- Seats a brushless motor on the end of a drone's square arm.
- Datum: the motor's axis; x runs outward along the arm.
- Arm below: 15 mm wide with a flat top, ending at x +21. It has M3 threads at x -24 and +17.
- Motor above: base 27.4 mm across, with M3 threads 4 mm deep at (±9.5, 0) and (0, ±8). Nothing may pass beyond those threads, because the windings are above them.
- The motor's shaft and a 6 mm retaining clip stand up to 1.8 mm below its base and turn.
- Loads: 7.5 N of lift, 0.12 N m of torque, vibration from 88 Hz up.
- Four a year, used indoors.

The motor is wider than the arm and its screws come from below, so this plate has to spread the seat and still lie flat on the tube. I rout it from 3.2 mm FR4: a strip 50 x 15 mm that covers the arm's end, with a 26 mm disc under the motor, blended by 4 mm radii.

The thickness comes from the motor screws. Their 90 degree countersinks are 6.8 mm wide and 1.7 mm deep, which leaves 1.5 mm of straight hole. The heads then lie below the face that rests on the arm. An M3 x 6 screw reaches 2.8 mm into the 4 mm threads, short of the windings.

An 8 mm hole at the centre clears the turning clip and shaft end. Two plain 3.4 mm holes take the screws into the arm, just outside the motor's base.

CAD program (FreeCAD, mm):

```python
"""Motor plate."""

import math
import FreeCAD as App
import Part
from FreeCAD import Vector

M3_CLEAR = 3.4
CORNER = 1.5  # radius of the strip's outside corners
ROTOR_R = 205
ARM = 15
ARM_END = 226
PLATE_SCREWS = (181, 222)
MOTOR_PLATE_T = 3.2
MOTOR_PLATE_ROOT = 176
MOTOR_PLATE_D = 26
MOTOR_RELIEF_D = 8
MOTOR_HOLES = ((9.5, 0), (-9.5, 0), (0, 8), (0, -8))  # the 16 x 19 cross of 22 mm outrunners
COUNTERSINK_D = 6.8

strip = Part.makeBox(ARM_END - MOTOR_PLATE_ROOT, ARM, MOTOR_PLATE_T, Vector(MOTOR_PLATE_ROOT - ROTOR_R, -ARM / 2, 0))
strip = strip.makeFillet(CORNER, [e for e in strip.Edges if e.BoundBox.ZLength > MOTOR_PLATE_T / 2])

plate = strip.fuse(Part.makeCylinder(MOTOR_PLATE_D / 2, MOTOR_PLATE_T)).removeSplitter()
corners = []
for e in plate.Edges:
    c = e.CenterOfMass
    if e.BoundBox.ZLength > MOTOR_PLATE_T / 2 and abs(math.hypot(c.x, c.y) - MOTOR_PLATE_D / 2) < 0.01 and abs(c.y) > 1:
        corners.append(e)
plate = plate.makeFillet(4, corners)

holes = [Part.makeCylinder(MOTOR_RELIEF_D / 2, MOTOR_PLATE_T + 2, Vector(0, 0, -1))]
for x in PLATE_SCREWS:
    holes.append(Part.makeCylinder(M3_CLEAR / 2, MOTOR_PLATE_T + 2, Vector(x - ROTOR_R, 0, -1)))
sink = (COUNTERSINK_D - M3_CLEAR) / 2  # depth of the 90 degree countersink
for x, y in MOTOR_HOLES:  # sunk, so that the plate lies on the arm
    holes.append(Part.makeCylinder(M3_CLEAR / 2, MOTOR_PLATE_T + 2, Vector(x, y, -1)))
    holes.append(Part.makeCone(COUNTERSINK_D / 2, M3_CLEAR / 2, sink, Vector(x, y, 0)))
for hole in holes:
    plate = plate.cut(hole)

result = plate.removeSplitter()
Part.show(result)
```
